- The visible right side of a delivery cabin, from the top cap down over the rear leg.
- Datum: x from the cabin's middle, y rearward from the drive axle, z from the ground.
- Frame: a steel wall with its outer face at x = 183 and eight keyholes, at y = -75 and 195, z = 436, 540, 715 and 940. It takes headed screws whose 1 mm collars lie against it. Their heads enter 10 mm higher, and the lowest two screws bear the shell.
- Leg: 40 × 36 mm, centred at x = 200, y = 278, ending at z = 62. Screws enter it from behind at x = 207, z = 85 and 300.
- Neighbouring covers: cap above z = 977, fitted after the sides, back cover inside x = 182, front rim inside x = 208 up to z = 451. The door's edge is at x = 187.
- No fasteners in view from the side; removable for service.
- Knocks from luggage, daily wiping. Keep within x = 250.
- 2,000 a year.

No screws may show, so the shell hangs. Eight bosses on its inside end at x = 184, and headed screws driven into them beforehand drop into the frame's keyholes. Two more screws from behind, through 4.2 mm holes into the leg, keep it from being lifted off. To leave the keyholes the shell must rise by 10 mm and the cap stands in its way, so for service the cap comes off first.

Bosses, a door jamb and a leg fairing in one piece call for injection moulding, and 2,000 a year carries the tool. I use ABS with 3 mm walls for its toughness against luggage.

The wall stands upright at x = 198 and flares out to 226 at the bottom, where it has to wrap the leg. A large flat side would drum and show every wave, so a field in its middle rises by 7 mm with sloped edges, which stiffens it. The lower edge runs at about 350 mm in front and sweeps down at the rear to z = 60, just past the leg's end. Seams of 0.4 mm to rim and back cover take up moulding tolerances. At the cap 0.4 mm would be too little: the top edge lies 540 mm above the screws that bear the shell, where a scatter of 0.1% in shrinkage makes 0.54 mm, and 10 K of warming, at 90 millionths per K against the steel's 12, another 0.42 mm. Together that is 0.96 mm, so the top edge ends at z = 975.8, for a seam of 1.2 mm. I ask the back cover's designer to bring its top edge down by 0.8 mm to the same height, so that the seam runs on level round the corner.

The part in build123d (millimetres):

```python
"""Side shell right."""

import math
from functools import cache
from build123d import *

WALL = 3
SEAM = 0.4
CAP_GAP = 1.2  # room for the side to grow upward from its lowest screws
BOSS_D, PILOT_D, TAPPING_CLEAR = 7, 2.8, 4.2  # for 3.5 thread-forming screws
CABIN_X, CABIN_FRONT, CABIN_BACK = 198, -175, 285
CABIN_R, CABIN_BACK_R, CABIN_BOW, BACK_BOW = 20, 34, 18, 4
RIM_X, RIM_FRONT, RIM_BACK = 226, -240, 303
RIM_R, RIM_BACK_R, RIM_BOW = 36, 15, 3
RIM_LOW, RIM_EDGE, FLARE_TOP = 411, 421, 505
RIM_SEAM_X = 208
RIM_SEAM_Y = -129
RIM_SEAM_Z = 478
SKIRT_LOW, LEG_LOW = 350, 60
BACK_SEAM_X, CAP_SEAM = 182, 977  # cap, sides and back part here
CHEEK_X, CHEEK_FRONT, CHEEK_BACK, CHEEK_TOP = 205, -25, 245, 892  # raised field of each side
DOOR_X = 187
DOOR_LOW = 453
JAMB_GAP = 2
UP = (0, 0, 1)
DOWN = (0, 0, -1)
RIGHT = (1, 0, 0)
BACK = (0, 1, 0)
FRAME_X = 183
SIDE_BOSS_ZS = (436, 540, 715, 940)
KEYHOLE_SLOTS = {-75: 6.6, 195: 5.4}
SIDE_BOSSES = [(y, z) for y in KEYHOLE_SLOTS for z in SIDE_BOSS_ZS]
SCREW_COLLAR = (13, 1)
SIDE_BOSS_X = FRAME_X + SCREW_COLLAR[1]
LEG_X = 200
FAIRING_U, FAIRING_ZS = 7, (85, 300)  # screws from behind hold each side to its leg
CUT, KEEP = Mode.SUBTRACT, Mode.INTERSECT
STANDING = (Align.CENTER, Align.CENTER, Align.MIN)
FAR = 1200


def facing(point, way):
    """A place at point whose z axis runs along way."""
    return Plane(point, x_dir=BACK if abs(Vector(way).X) > 0.9 else RIGHT, z_dir=way).location


def front_plane(y):
    """Sketch plane with x and z as drawn; it faces the front."""
    return Plane.XZ.offset(-y)


def sideways(points, x):
    return [(x, y, z) for y, z in points]


def cones(d, points, way, length, angle, mode=Mode.ADD):
    """Pegs that start at diameter d and widen by angle a side."""
    with Locations(*[facing(p, way) for p in points]):
        Cone(d / 2, d / 2 + length * math.tan(math.radians(angle)), length, rotation=(0, 0, 45), align=STANDING, mode=mode)


def outline(plane, us, vs, r=0):
    """A rectangle from us[0] to us[1] and vs[0] to vs[1] on plane, with corners r."""
    with BuildSketch(plane) as sketch:
        with Locations((sum(us) / 2, sum(vs) / 2)):
            size = abs(us[1] - us[0]), abs(vs[1] - vs[0])
            RectangleRounded(*size, r) if r else Rectangle(*size)
    return sketch.sketch


def polygon(plane, corners):
    """Corners are (u, v) or (u, v, radius)."""
    turn = sum(a[0] * b[1] - a[1] * b[0] for a, b in zip(corners, [*corners[1:], corners[0]]))
    with BuildSketch(plane) as sketch:
        Polygon(*[c[:2] for c in (corners if turn > 0 else corners[::-1])], align=None)
        for u, v, r in (c for c in corners if len(c) == 3):
            fillet(sketch.vertices().sort_by_distance((u, v, 0))[0], r)
    return sketch.sketch


def bosses(points, way, skin):
    """Screw bosses that start at points and run along way into the wall of skin(inset), cored to near the wall."""
    with BuildPart() as part:
        for point in points:
            hits = [(p - Vector(point)).dot(Vector(way)) for p, _ in skin(WALL).find_intersection_points(Axis(point, way))]
            height = min(h for h in hits if h > 0)
            cones(BOSS_D, [point], way, height + 2 * WALL, 0.6)
            cones(PILOT_D, [point], way, min(height - 0.3, 10 * PILOT_D), -0.6, CUT)
        add(skin(WALL / 3), mode=KEEP)
    return part.part


def ring(half, front, back, radii, bows, height):
    """A plan outline with bowed front and back and round corners; height is z, or gives z for each y."""
    ends = []
    for way, tip, r, bow in zip((-1, 1), (front, back), radii, bows):
        x, y = half - r, tip - way * (bow + r)
        reach = (x * x + bow * bow) / (2 * bow)
        lean, mid = math.degrees(math.asin(x / reach)), 90 * way
        arcs = (((way * x, y), r, mid - 90, mid - lean), ((0, tip - way * (reach + r)), reach + r, mid - lean, mid + lean),
                ((-way * x, y), r, mid + lean, mid + 90))
        ends.append([[Vector(*c) + Vector(size, 0).rotate(Axis.Z, a + (b - a) * k / 6) for k in range(7)] for c, size, a, b in arcs])
    flanks = [[a[2][-1] + (b[0][0] - a[2][-1]) * (k / 6) for k in range(7)] for a, b in (ends, ends[::-1])]
    runs = [*ends[0], flanks[0], *ends[1], flanks[1]]
    if callable(height):
        return Wire([Edge.make_spline([Vector(p.X, p.Y, height(p.Y)) for p in run], parameters=list(range(7))) for run in runs])
    runs = [[Vector(p.X, p.Y, height) for p in run] for run in runs]
    return Wire([Edge.make_line(run[0], run[6]) if k % 4 == 3 else Edge.make_three_point_arc(*run[::3]) for k, run in enumerate(runs)])


@cache
def cabin_skin(inset=0, draft=0):
    """From the legs' ends up to the cap: upright walls that flare out to the rim, and the skirt below it."""
    def plan(t, z):
        side, nose = t ** 2.3, t ** 5
        mix = lambda a, b, share: a + (b - a) * share
        return ring(mix(CABIN_X, RIM_X, side) - inset, mix(CABIN_FRONT, RIM_FRONT, nose) + inset, mix(CABIN_BACK, RIM_BACK, nose) - inset,
                    (mix(CABIN_R, RIM_R, side) - inset, mix(CABIN_BACK_R, RIM_BACK_R, nose) - inset), (mix(CABIN_BOW, RIM_BOW, side), BACK_BOW), z)

    top, edge = FLARE_TOP - 0.75 * inset, RIM_EDGE - 0.75 * inset
    with BuildPart() as skin:
        add(Solid.make_loft([plan(t, top + (edge - top) * t) for t in (0, 0.15, 0.3, 0.45, 0.58, 0.7, 0.8, 0.88, 0.95, 1)]))
        extrude(Face(plan(0, top)), CAP_SEAM - CAP_GAP + inset - top, dir=UP)
        extrude(Face(plan(1, edge)), edge - LEG_LOW + 10 + inset, dir=DOWN, taper=-draft)
    return skin.part


@cache
def side_skin(inset=0):
    """The cabin's skin with the raised field of the right side."""
    def field(x, ramp):
        slip = inset / 4
        return outline(Plane.YZ.offset(x - inset), (CHEEK_FRONT + 30 * ramp + slip, CHEEK_BACK - 12 * ramp - slip),
                       (SKIRT_LOW, CHEEK_TOP - 22 * ramp - slip), 36 - 14 * ramp)

    with BuildPart() as skin:
        add(cabin_skin(inset))
        loft([field(CABIN_X - 0.5, 0), field(CHEEK_X, 1)])
    return skin.part


def beside_side():
    """All that is left to the doors, the rim and the back cover."""
    with BuildPart() as rest:
        extrude(polygon(Plane.XY, [(-FAR, -FAR), (DOOR_X + JAMB_GAP, -FAR), (DOOR_X + JAMB_GAP, 0), (BACK_SEAM_X, 0), (BACK_SEAM_X, FAR), (-FAR, FAR)]), FAR)
        sill, x = DOOR_LOW - JAMB_GAP + SEAM, RIM_SEAM_X + SEAM
        corners = [(0, 0), (x, 0), (x, sill), (DOOR_X + 2 * JAMB_GAP + 1, sill + 0.3), (DOOR_X + JAMB_GAP, RIM_SEAM_Z), (0, RIM_SEAM_Z)]
        extrude(polygon(front_plane(RIM_SEAM_Y + SEAM), corners), 200)
    return rest.part


@cache
def side_shell_blank():
    """The right one as moulded: jamb, raised field, flare, and the skirt that sweeps down into the leg's fairing."""
    hem = [(RIM_FRONT - 20, RIM_LOW), (-222, RIM_LOW, 4), (-204, SKIRT_LOW, 8), (222, SKIRT_LOW - 45, 60), (254, LEG_LOW, 8),
           (RIM_BACK + 20, LEG_LOW), (RIM_BACK + 20, 0), (RIM_FRONT - 20, 0)]
    with BuildPart() as side:
        add(side_skin())
        add(side_skin(WALL), mode=CUT)
        add(beside_side(), mode=CUT)
        extrude(polygon(Plane.YZ, hem), 2 * RIM_X, mode=CUT)
        add(bosses(sideways(SIDE_BOSSES, SIDE_BOSS_X), RIGHT, side_skin))
    return side.part


def on_fairing(s, z):
    """A place on the bowed back of a leg's fairing, z outward."""
    x, run = LEG_X + FAIRING_U, RIM_X - RIM_BACK_R
    return facing((s * x, RIM_BACK - BACK_BOW * (x / run) ** 2, z), (2 * s * BACK_BOW * x / run ** 2, 1, 0))


@cache
def make_side_shell():
    with BuildPart() as side:
        add(side_shell_blank())
        with Locations(*[on_fairing(1, z) for z in FAIRING_ZS]):
            Cylinder(TAPPING_CLEAR / 2, 3 * WALL, mode=CUT)
    return side.part


result = make_side_shell()
```
